- Closes the front end of a robot's hull and holds the 22 kg battery in place behind it.
- Datum: centreline and underside of the hull. The hull's end is 286 wide and 178 high, with 6 mm outside radii at the bottom corners.
- Threaded M6 ends in the hull: 132 each side, at heights 23 and 170.
- M6 threads in the battery's front face: 85 each side, at height 78. The battery comes out together with this part.
- A sunk handle in the battery, 120 × 76 with 10 mm corners, is centred at height 78. A hand must reach it from outside.
- Load: a sudden stop at 1 g, 216 N forwards.
- Battery and socket are sealed; the hull drains. Stones and mud hit the front.
- Five a year.

Because everything behind it is sealed, this can be a flat plate without gasket or flange. It is 3 mm S235, laser-cut to the hull's own end outline and powder-coated.

In a sudden stop the battery presses on the plate from behind. I take that push at its two screws, 47 mm inboard of the hull's screws. Each side carries 108 N × 47 mm = 5.1 N m. Above and below the handle's window 102 mm of height is left, which gives 33 MPa.

The window repeats the handle's 120 × 76 opening with its 10 mm corners, so no edge stands in the way of the hand. Six 6.6 mm holes take the M6 screws. Four free the hatch from the hull; the other two stay in, and the hatch leaves with the battery.

CAD program (FreeCAD, mm):

```python
"""Battery hatch."""

import math

import FreeCAD as App
import Part
from FreeCAD import Vector

SIDES = (-1, 1)  # left, right
HULL_Z0 = 145
DECK_Z = 325
HULL_IN, HULL_T, HULL_BEND, DECK_T = 140, 3, 3, 2  # half the width inside
HULL_OUT = HULL_IN + HULL_T
HULL_Z1 = DECK_Z - DECK_T
RAIL = 16
LUG_Z = 168
RAIL_Y, RAIL_Z = HULL_IN - RAIL / 2, HULL_Z1 - RAIL / 2
BATTERY_BOLT_Y = 85
BATTERY_BOLT_UP = 75
CARRY_L = 120
CARRY_W = 76
CARRY_R = 10
CLEAR = {3: 3.4, 4: 4.5, 5: 5.5, 6: 6.6, 8: 9, 10: 11}


def hull_end_outline():
    """The hull seen from its end, with y up from its underside."""
    w, h, r = HULL_OUT, HULL_Z1 - HULL_Z0, HULL_BEND + HULL_T
    m = r * (1 - math.sqrt(0.5))
    edges = [
        Part.LineSegment(Vector(-w + r, 0, 0), Vector(w - r, 0, 0)),
        Part.Arc(Vector(w - r, 0, 0), Vector(w - m, m, 0), Vector(w, r, 0)),
        Part.LineSegment(Vector(w, r, 0), Vector(w, h, 0)),
        Part.LineSegment(Vector(w, h, 0), Vector(-w, h, 0)),
        Part.LineSegment(Vector(-w, h, 0), Vector(-w, r, 0)),
        Part.Arc(Vector(-w, r, 0), Vector(-w + m, m, 0), Vector(-w + r, 0, 0)),
    ]
    return Part.Face(Part.Wire([e.toShape() for e in edges]))


HATCH_BOLTS = [(s * RAIL_Y, z - HULL_Z0) for s in SIDES for z in (LUG_Z, RAIL_Z)]
BATTERY_BOLTS = [(s * BATTERY_BOLT_Y, HULL_T + BATTERY_BOLT_UP) for s in SIDES]


def make_battery_hatch():
    hatch = hull_end_outline().extrude(Vector(0, 0, HULL_T))
    corner = Vector(-CARRY_L / 2, HULL_T + BATTERY_BOLT_UP - CARRY_W / 2, 0)
    opening = Part.makeBox(CARRY_L, CARRY_W, HULL_T, corner)
    upright = [e for e in opening.Edges if e.BoundBox.ZLength > HULL_T / 2]
    opening = opening.makeFillet(CARRY_R, upright)
    holes = [
        Part.makeCylinder(CLEAR[6] / 2, HULL_T, Vector(x, y, 0))
        for x, y in HATCH_BOLTS + BATTERY_BOLTS
    ]
    return hatch.cut([opening] + holes)


result = make_battery_hatch()
Part.show(result)
```
